Long hair winds itself round the shaft of our robot's side brush and creeps up into the bearing. Design the seal that keeps it out.

Heights are from the floor, on the brush axis. The shaft is 8 across at its gear and, by its draft, 7.85 between bearing and hub. It turns at 167 rpm and has 0.2 of end play each way. The bearing's nose ends at z 19 and is 12 across. The brush hub, which turns and shifts with the shaft, has a flat top, 20 across, at z 17 when the shaft is midway in its play. The hollow around them is at least 40 wide.

The brush has only 0.02 N m to sweep with, so drag matters. The hub comes off for cleaning, and the seal should then be easy to change. Allow for 200,000 a year at the lowest price.

A rubber lip would seal tightly, but it would take part of the 0.02 N m. Felt stops hair and dust at almost no pressure, tolerates grit and can be punched from sheet with one stroke of a steel-rule die.

The washer is 2.5 thick. The gap between hub and nose is 2 with the shaft midway in its end play, but 2.2 when the brush hangs low in that play. A washer of 2 would then leave a slit of 0.2, which lets hair through, as hair is at most about 0.1 thick. At 2.5 the felt fills the widest gap with a squeeze of 0.3.

The felt should be soft enough to press with no more than 10 kPa at that squeeze. On the 63 mm² of the nose's face that is 0.6 N, which at a friction of 0.3 and a radius of 5 takes 0.001 N m. Where the shaft's gear rests on its bearing, at most as much again is lost, so the seal costs no more than a tenth of the 0.02 N m.

The 8 mm bore clears the shaft by about 0.08 all round, so it is the squeezed faces that stop the hair.

At 15 across it covers the nose with 1.5 to spare all round, so hair has to pass the nose's whole face, 2 wide, before it reaches the bearing. It still lies 2.5 inside the hub's flat top, which supports it everywhere. Hub and nose hold it captive, and it drops out when the brush is removed.

The model, in FreeCAD:

```python
"""Felt washer. z = 0 is its underside, which lies on the hub's top, 17 above the floor."""

import FreeCAD as App
import Part
from FreeCAD import Vector

BRUSH_SHAFT_D = 8
FELT_D, FELT_T = 15, 2.5  # thickness before it is squeezed; the gap is 2.2 at its widest


def tube(outer_d, inner_d, length):
    outer = Part.makeCylinder(outer_d / 2, length)
    # the bore runs 1 past both faces
    bore = Part.makeCylinder(inner_d / 2, length + 2, Vector(0, 0, -1))
    return outer.cut(bore)


def make_felt_washer():
    return tube(FELT_D, BRUSH_SHAFT_D, FELT_T)


result = make_felt_washer()
Part.show(result)
```
